Each cell of a sealed battery breathes out through a plastic neck. We need the one-way valve that sits on it: it opens between 0.2 and 0.4 bar, lets gas past, then shuts and keeps air out for years. It works in acid mist, from frost to engine-bay heat.

The neck is 8 mm across with a 5 mm bore. Its top edge is bevelled, 0.5 mm wide and 1 mm high. Measured from the neck's top, the floor of the surrounding well is 5.9 mm below and a fixed porous disc is 2.3 mm above. The well is 11.7 mm across at its narrowest. The disc may serve as a stop, but the valve must not come off the neck. There are six in a battery, so 1.2 million a year.

A stretched rubber cap is valve and spring in one piece. I choose EPDM because it stands acid and heat, and compression mould it.

The 7.3 mm bore stretches 9.6% over the neck. With a 0.9 mm skirt and soft rubber of about 1.5 MPa, gas lifts the skirt at 1.5 x 0.096 x 0.9 / 4 = 0.032 MPa, or 0.32 bar. Samples must confirm this, since hardness and bore both shift it.

The skirt reaches 5 mm down the neck and ends 0.9 mm above the well's floor. The crown is 1.5 mm thick, which leaves 0.8 mm to the disc, so the cap cannot climb off. Stretched, it is about 9.7 mm across, and gas has about 1 mm all round.

A small chamfer at the bore's mouth helps it over the neck. The mould parts at the rim, so no flash lies on the sealing face.

The part in OpenSCAD (millimetres):

```openscad
// Valve cap. Stretched over its neck; gas pushes the skirt open, and it springs shut again.
// Z = 0 is the skirt's open rim, crown up; the neck's top comes at Z = CAP_GRIP

$fn = 96;

EDGE_R = 0.8;
LEAD_IN = 0.5;
CAP_BORE = 7.3;
CAP_WALL = 0.9;
CAP_CROWN = 1.5;
CAP_GRIP = 5;

module cap() {
    bore_r = CAP_BORE / 2;
    outer_r = bore_r + CAP_WALL;
    height = CAP_GRIP + CAP_CROWN;

    rotate_extrude()
        polygon(concat(
            [
                [0, CAP_GRIP],
                [bore_r, CAP_GRIP],
                [bore_r, LEAD_IN / 2],
                [bore_r + LEAD_IN / 2, 0],
                [outer_r, 0]
            ],
            // rounded top edge
            [for (i = [0 : 24])
                let (a = i * 90 / 24)
                [outer_r - EDGE_R + EDGE_R * cos(a),
                 height - EDGE_R + EDGE_R * sin(a)]],
            [[0, height]]
        ));
}

cap();
```
